- The pad lies between a drone's top plate and its battery. It grips the pack and keeps it off the screw heads.
- Datum: midway between the four screws under the pack, x to the nose. The plate is 43 mm wide; its own middle lies about 15 mm behind the datum.
- Screw heads under the pack: 5.5 mm across, 2 mm high, at (±32, ±15.25).
- Taller heads, 3 mm, at x = 93 and x = -112: the pad stays between them.
- A grommet 21 mm across and 2 mm high at x = -74. Two 4.5 mm leads leave it leaning to the rear.
- Plate openings, 20 mm wide and centred: x = -24 to 26 and 38 to 79.
- Load: 96 N at full thrust, from a pack about 150 mm long.
- Outdoor use; one per craft, 1,000 a year.

I use firm closed-cell foam, die-cut in one stroke, because the part is a flat outline with openings.

The thickness follows from the 2 mm heads. At 4 mm the foam may lose nearly half its height before the pack touches metal. About 3,400 mm² of foam lies under the pack, so 96 N gives 0.028 MPa. This grade takes 0.1 MPa at a quarter of its thickness, so the pack stays clear.

The pad is 171 × 40 mm, which leaves a 1.5 mm border along each side of the plate and stays short of the tall heads. Four 7 mm notches, open to the edge, clear the screw heads. A notch in the rear end goes round the grommet, with 0.5 mm to spare at its sides and front, and its 11 mm mouth lets the leads lean out.

Two windows match the plate's openings, where foam would have nothing to stick to. A third, 19 × 20 mm, lies ahead of the grommet.

The part in OpenSCAD (millimetres):

```openscad
// Battery pad.

$fn = 96;

PAD_T = 4;
STACK = 30.5;  // flight stack pattern, 30.5 x 30.5, M3
POST_Y = STACK / 2;
MID_X = 32;
PAD_W = 40;
PAD_L = 171;
PAD_R = 2;
WINDOW_W = 20;
WINDOW_R = 3;
MID_WINDOW = [-24, 26];
FRONT_WINDOW = [38, 79];
REAR_WINDOW = [-57, -38];  // in the pad
GUARD_X = -74;
GUARD_D = 21;
PAD_NOTCH_W = 7;
PAD_MOUTH_W = 11;

end = -PAD_L / 2;
room = GUARD_D / 2 + 0.5;
mouth = PAD_MOUTH_W / 2;

module window(span, width, radius) {
    translate([span[0] + radius, -width / 2 + radius])
        offset(r = radius)
            square([span[1] - span[0] - 2 * radius, width - 2 * radius]);
}

module post_notch() {
    hull()
        for (y = [POST_Y, PAD_W - POST_Y])
            translate([0, y])
                circle(d = PAD_NOTCH_W);
}

module notch() {
    translate([end - 1, -mouth])
        square([4, PAD_MOUTH_W]);
    hull() {
        polygon([
            [end + 2, -mouth],
            [end + 2 + room - mouth, -room],
            [end + 2 + room - mouth, room],
            [end + 2, mouth]
        ]);
        for (sy = [-1, 1])
            translate([GUARD_X + room - WINDOW_R, sy * (room - WINDOW_R)])
                circle(r = WINDOW_R);
    }
}

module pad() {
    linear_extrude(height = PAD_T)
        difference() {
            window([-PAD_L / 2, PAD_L / 2], PAD_W, PAD_R);
            for (x = [-MID_X, MID_X], a = [0, 180])
                translate([x, 0])
                    rotate(a)
                        post_notch();
            notch();  // round the leads' grommet
            for (span = [MID_WINDOW, FRONT_WINDOW, REAR_WINDOW])
                window(span, WINDOW_W, WINDOW_R);
        }
}

pad();
```
